Each of these is the floor of two phone compartments side by side and frames the tops of the two door openings below, 20 mm lower; 1,600 are needed a year. From the cabinet's centreline (x), front (y) and the floor's top face (z), side walls stand at x = ±154 and the back at y = 199, whose own side flanges fill x = ±152.8 to ±153.8 from y = 185 to the rear, and the uprights have notches 20.5 mm high from x = ±8 to ±137 for the front bars. A 0.8 mm divider at x = 6.7 to 7.5, slotted from the front to y = 170.5, has a 15 mm rear flange towards positive x; 4 mm hinge rods pass at x = -15.15 and 129.85, y = 11.95, each pushing sideways with up to 505 N on the floor or door head, and each compartment holds 20 N.

Floor, front bars and door heads come from one sheet of 1 mm DC01. Two tongues, 129 mm wide, fold down 20 mm to form the bars and then 19 mm back to form the heads, so no separate frame is needed.

The rods pass through floor and head in 4.6 mm holes, which leave play after powder coating. Bearing is 505/(4 x 1) = 126 MPa, against a yield of at least 140 MPa. The 20 N load is light: as a 160 mm strip, 20 x 160/4/(180 x 1²/6) = 27 MPa.

Side and rear edges turn down 15 mm for spot welding, with 0.2 mm of play to the walls. A slot 1.3 mm wide runs from y = 170 to the rear, where the flange is cut away for the divider's own flange. The sheet is laser cut and folded on a press brake.

CAD program (FreeCAD, mm):

```python
"""Shelf."""

import FreeCAD as App
import Part
from FreeCAD import Vector

WIDTH = 310
DEPTH = 200
COLUMNS = 2
OPENING_W = 125
BAR = 20
SHELL_T, INNER_T, BEND_R = 1, 0.8, 1
FLANGE, RELIEF = 15, 1  # lap for spot welds, and the room left beside it
LAP_PLAY = 0.2  # under each flange, so that the jig sets the front; the electrodes close it
PLAY, FLARE = 0.5, 4  # between sheets that slide into each other, and the lead-in of their slots
RETURN_DEPTH = 19
SLOT_Y = 170  # where the slots of divider and shelves meet
DOOR_T = 1.2
RECESS = 8
GAP = 1.2
CURL_BORE = 5.5
ROD_HOLE = 4.6
PITCH_X = OPENING_W + BAR
COLUMN_X = [(i - (COLUMNS - 1) / 2) * PITCH_X for i in range(COLUMNS)]
SHELL_BEND = BEND_R + SHELL_T
BAR_L, POST_FLAT = OPENING_W + 2 * SHELL_BEND, BAR - 2 * SHELL_BEND
FLANGE_X, FLANGE_Y = WIDTH / 2 - SHELL_T - LAP_PLAY, DEPTH - SHELL_T - LAP_PLAY
FLANGE_FRONT, FLANGE_REAR = SHELL_BEND + RELIEF, FLANGE_Y - SHELL_BEND - RELIEF
DIVIDER_X = POST_FLAT / 2 - PLAY - INNER_T  # its left face; it passes between the ends of the bars
CURL_R = CURL_BORE / 2 + DOOR_T
HINGE_INSET, HINGE_Y = GAP + CURL_R, RECESS + CURL_R
HINGE_X = [x + OPENING_W / 2 - HINGE_INSET for x in COLUMN_X]


def folded(normal, *corners):
    """End view of a folded sheet that lies to the left of the line through its corners.

    All bends are square and turn to the left. The normal points to the viewer.
    """
    points = [Vector(*corner) for corner in corners]
    left = [normal.cross(b - a).normalize() for a, b in zip(points, points[1:])]
    bends = [(corner + (m + n) * SHELL_BEND, m, n) for corner, m, n in zip(points[1:], left, left[1:])]

    section = []
    last = points[0]
    for centre, m, n in bends:  # outside of the bends
        start = centre - m * SHELL_BEND
        middle = centre - (m + n).normalize() * SHELL_BEND
        end = centre - n * SHELL_BEND
        section += [Part.LineSegment(last, start), Part.Arc(start, middle, end)]
        last = end
    section.append(Part.LineSegment(last, points[-1]))

    last = points[-1] + left[-1] * SHELL_T
    section.append(Part.LineSegment(points[-1], last))
    for centre, m, n in reversed(bends):  # and back along the inside
        start = centre - n * BEND_R
        middle = centre - (m + n).normalize() * BEND_R
        end = centre - m * BEND_R
        section += [Part.LineSegment(last, start), Part.Arc(start, middle, end)]
        last = end
    end = points[0] + left[0] * SHELL_T
    section += [Part.LineSegment(last, end), Part.LineSegment(end, points[0])]
    return Part.Face(Part.Wire([curve.toShape() for curve in section]))


def side_flanges(y, level):
    """End view of a sheet at that level, with both edges turned down."""
    return folded(
        Vector(0, -1, 0),
        (FLANGE_X, y, level - FLANGE),
        (FLANGE_X, y, level),
        (-FLANGE_X, y, level),
        (-FLANGE_X, y, level - FLANGE),
    )


def tray():
    """The floor of one row. Its two tongues fold down into the bars, and under into the heads of the next row."""
    # rear flange
    x = FLANGE_X - SHELL_BEND
    sheet = folded(
        Vector(1, 0, 0), (-x, FLANGE_Y, -FLANGE), (-x, FLANGE_Y, 0), (-x, FLANGE_FRONT, 0)
    ).extrude(Vector(2 * x, 0, 0))
    parts = [side_flanges(FLANGE_FRONT, 0).extrude(Vector(0, DEPTH - FLANGE - RELIEF - FLANGE_FRONT, 0))]
    for x in COLUMN_X:  # the seams at the bars' ends are drawn filled, as welded
        end = x - BAR_L / 2
        parts.append(
            folded(
                Vector(1, 0, 0), (end, FLANGE, 0), (end, 0, 0), (end, 0, -BAR), (end, RETURN_DEPTH, -BAR)
            ).extrude(Vector(BAR_L, 0, 0))
        )
    sheet = sheet.multiFuse(parts).removeSplitter()
    for x in HINGE_X:  # through sill and head
        sheet = sheet.cut(Part.makeCylinder(ROD_HOLE / 2, BAR, Vector(x, HINGE_Y, -BAR)))
    return sheet


# slot for the divider, with a flared mouth and room for its rear flange
slot_x = DIVIDER_X + INNER_T / 2
slot_r = (INNER_T + PLAY) / 2
slot_end = Part.makeCylinder(slot_r, FLANGE, Vector(slot_x, SLOT_Y + slot_r, -FLANGE))
slot_sides = Part.makeBox(
    2 * slot_r, FLANGE_REAR - SLOT_Y - slot_r, FLANGE, Vector(slot_x - slot_r, SLOT_Y + slot_r, -FLANGE)
)
mouth = Part.Face(
    Part.makePolygon(
        [
            Vector(slot_x + FLARE, FLANGE_REAR, -FLANGE),
            Vector(slot_x, FLANGE_REAR + FLARE, -FLANGE),
            Vector(slot_x - FLARE, FLANGE_REAR, -FLANGE),
            Vector(slot_x, FLANGE_REAR - FLARE, -FLANGE),
            Vector(slot_x + FLARE, FLANGE_REAR, -FLANGE),
        ]
    )
).extrude(Vector(0, 0, FLANGE))
flange_room = Part.makeBox(
    FLANGE + 2 * FLARE, 2 * (DEPTH - FLANGE_REAR), FLANGE, Vector(DIVIDER_X - FLARE, FLANGE_REAR, -FLANGE)
)
slot = slot_end.multiFuse([slot_sides, mouth, flange_room]).removeSplitter()
shelf = tray().cut(slot).removeSplitter()

result = shelf
Part.show(result)
```
